Two valves in an oil-free scroll pump, one against backflow at standstill and one that relieves over-compressed gas at start-up, share this moving piece, so 6,000 are needed a year. Each valve has a chamber 8.8 mm wide with a flat seat round a hole of 5.2 mm at most; from that seat, a fixed aluminium guide with a 4 mm bore begins at 11 mm, and the bore's floor at 19 mm stops the stroke. A spring of 4.4 mm bore and 5 mm outside stands on the guide, is 8 mm long when the valve is shut and lets it open at about 0.15 bar; the piece carries a 5 × 1.5 mm O-ring that seals on the seat, holds back 1 bar, and works without grease in damp air, nitrogen or helium.

The piece slides in aluminium without grease, so it is turned from PTFE.

A 3.9 mm stem runs in the 4 mm guide and also centres the spring. The whole piece is 17 mm long, so it can lift 2 mm before the stem meets the guide's floor. Shut, the stem still stands 6 mm deep in the guide, which keeps the head square to the seat.

The head is 7.4 mm across and leaves 0.7 mm all round for the gas. The O-ring, 8 mm across, is the tightest place: it leaves 0.4 mm, or 10.6 mm², half the area of the 5.2 mm hole. At the pump's 65 L/min the gas passes it at about 100 m/s, which costs some 0.06 bar. The head ends 3 mm from the seat, which gives the spring its 8 mm.

The O-ring sits on a 5 mm neck behind a lip of 5.8 mm, over which it is stretched. From the head's shoulder to the lip's face is 1.4 mm, so the 1.5 mm cord stands out by 0.1 mm and touches first. Then the lip lands on the seat. At 1 bar the load is π/4 × 6.5² × 0.1 = 3.3 N, and the lip keeps this from flattening the ring.

The lip's back is a 45° bevel, from 5.8 mm at the lip's face to the 5 mm neck 0.4 mm behind it. A square back would leave a groove only 1 mm wide, and its corner would cut 0.3 mm into the cord, which would ride outward and could slip off. The bevel presses the cord by only 0.04 mm and still holds it in.

CAD program (build123d, mm):

```python
"""Valve poppet. An O-ring on its neck seals on the chamber's seat, which lies at z = 0; the stem points to -z."""

from build123d import *

VALVE_RING = (5, 1.5)
POPPET_D, POPPET_HEAD, POPPET_L, POPPET_LIP, POPPET_NECK, STEM_D = 7.4, 3, 17, (5.8, 0.4), 1.4, 3.9


def turned(profile):
    """A solid of revolution about z, from (diameter, z) points."""
    with BuildPart() as solid:
        with BuildSketch(Plane.XZ):
            Polygon(*[(d / 2, z) for d, z in profile], align=None)
        revolve(axis=Axis.Z)
    return solid.part


POPPET = [(STEM_D - 0.8, -POPPET_L), (STEM_D, 0.4 - POPPET_L), (STEM_D, -POPPET_HEAD), (POPPET_D, -POPPET_HEAD), (POPPET_D, -POPPET_NECK)]

(lip, thick), neck = POPPET_LIP, VALVE_RING[0]

# The lip's back is a 45° bevel: a square one would cut into the O-ring
result = turned([(0, -POPPET_L), *POPPET, (neck, -POPPET_NECK), (neck, -thick), (lip, 0), (0, 0)])
```
